Oil has to travel along the side of a lifting beam from a fitting near its middle to an elbow near its end. Both are zinc-plated cutting-ring fittings for 12 mm tube, and the floors of their sockets lie 295 and 1,049 mm from the beam's middle on one straight axis. Two plastic clamps hold the line, 362 and 930 mm from the middle. It carries 12 L/min outward at up to 210 bar, with pulses, and 20 L/min back at lower pressure, in rain and mud. The beam has one such run on each side of its middle, which makes 50 pieces a year.

A straight run between two socket floors needs no bends: 1,049 − 295 = 754 mm, sawn square so that both ends seat.

That leaves the wall. With 1.5 mm the bore is 9 mm and the oil moves at 3.1 m/s outward and 5.2 m/s back. The hoop stress at 210 bar is 21 × 12 / (2 × 1.5) = 84 MPa, modest for mild steel. A 2 mm wall would raise these speeds to 4.0 and 6.6 m/s for strength that isn't needed.

The tube is seamless precision steel, because a cutting ring needs an accurate, smooth outside to bite on. Stainless tube would make the zinc-plated nuts corrode in the wet, so the tube is zinc plated like them. Its ends are capped during plating to keep the bore clean.

CAD program (CadQuery, mm):

```python
"""Upper line, along Z from its inner end: z = 0 lies 295 mm from the beam's middle, and Z points outward."""

import cadquery as cq

TUBE_D = 12
LINE_WALL = 1.5
STUD_SOCKET = 7
FITTING_ARM = 24
JUNCTION_Y = 278
UPPER_ELBOW_Y = 1066
LINE_START = JUNCTION_Y + FITTING_ARM - STUD_SOCKET
UPPER_LINE_L = UPPER_ELBOW_Y - FITTING_ARM + STUD_SOCKET - LINE_START

inside = TUBE_D - 2 * LINE_WALL
outside = TUBE_D
length = UPPER_LINE_L

tube = cq.Workplane("XY").circle(outside / 2).circle(inside / 2).extrude(length)

result = tube
```
